In a lamp house, a mirror at 45° turns an ultraviolet beam downward. This part carries the mirror between two side frames. Datum: the centre of the reflecting face; x across the lamp house, y up the slope, z out of the face.

- The mirror is glass, 130 mm in x, 180 mm in y and 10 mm thick, 0.6 kg. It is bonded by its back.
- Two safety hooks stand on this part beyond the mirror's ends, with M3 screws at x = ±17, y = ±96.5 that reach z = -17.
- The frames' inner faces are 258 mm apart. M5 screws pass them at y = ±60, z = -16, and reach 10.5 mm inward.
- A light housing is open toward this part, over x = ±100 and y = ±104; its edges end at z = -9.2. No beam may escape there.
- Sag must stay below 0.01 mm.
- 40 a year.

The plate does three jobs: it holds the glass, ties the side frames together and shuts the light housing. The housing sets its height. Its opening is 208 mm long, so I make the plate 210 mm; the gap to the housing's edges is 0.8 mm. Black anodising swallows light that passes beside the mirror.

It is milled from 6061 plate, 258 mm long and 12 mm thick, with the end screws in mid-thickness. Plate and mirror weigh 2.3 kg, of which 16 N act across the slope. Carried at its ends, the plate sags by about 0.002 mm.

The front face stays plain, so the bond under the mirror has an even thickness. Four M3 threads for the hooks go 9 mm deep with their drill points and leave 3 mm behind them. Two M5 threads in each end follow in a jig.

The part in CadQuery (millimetres):

```python
"""Mirror plate."""

import cadquery as cq

PITCH = {3: 0.5, 5: 0.8}
COVER_T = 2
LAMP_FLOOR_W = 296 - 4 * COVER_T
LAMP_FRAME_T = 15
LAMP_INSIDE = LAMP_FLOOR_W - 2 * LAMP_FRAME_T
MIRROR_T, MIRROR_PLATE_T, MIRROR_SIZE, MIRROR_PLATE_W = 10, 12, (130, 180), 210
MIRROR_CLIP = (50, 10, 3)
MIRROR_PLAY = 1.5
TIE_SCREW_D, TIE_SCREW_LENGTH, TIE_SCREW_SINK = 5, 20, 5.5
MIRROR_CLIP_SCREW_D, MIRROR_CLIP_SCREW_LENGTH, MIRROR_CLIP_SCREW_SINK = 3, 16, 4


def tapped(body, d, reach, face, points):
    """Blind tapped holes for a screw that reaches so far: the thread runs 2 pitches further, and the core hole 2 more."""
    pitch = PITCH[d]
    thread, floor, core = reach + 2 * pitch, reach + 4 * pitch, round(d - pitch, 1)
    return body.copyWorkplane(face).pushPoints(points).cboreHole(core, d, thread, floor)


plate = (
    cq.Workplane("XY", origin=(0, 0, -MIRROR_T - MIRROR_PLATE_T))
    .rect(LAMP_INSIDE, MIRROR_PLATE_W)
    .extrude(MIRROR_PLATE_T)
)

# Lamp tie screws, through the lamp frame into both ends
tie_reach = TIE_SCREW_LENGTH + TIE_SCREW_SINK - LAMP_FRAME_T
tie_z = -MIRROR_T - MIRROR_PLATE_T / 2
left = cq.Workplane("ZY", origin=(-LAMP_INSIDE / 2, 0, tie_z))
right = cq.Workplane("YZ", origin=(LAMP_INSIDE / 2, 0, tie_z))
plate = tapped(plate, TIE_SCREW_D, tie_reach, left, [(0, -60), (0, 60)])
plate = tapped(plate, TIE_SCREW_D, tie_reach, right, [(-60, 0), (60, 0)])

# Mirror clip screws, beside the mirror
clip_reach = MIRROR_CLIP_SCREW_LENGTH + MIRROR_CLIP_SCREW_SINK - MIRROR_CLIP[2] - MIRROR_T
clip_y = MIRROR_SIZE[1] / 2 + MIRROR_PLAY + MIRROR_CLIP[1] / 2
top = cq.Workplane("XY", origin=(0, 0, -MIRROR_T))
plate = tapped(
    plate,
    MIRROR_CLIP_SCREW_D,
    clip_reach,
    top,
    [(x, y) for x in (-17, 17) for y in (-clip_y, clip_y)],
)

result = plate
```
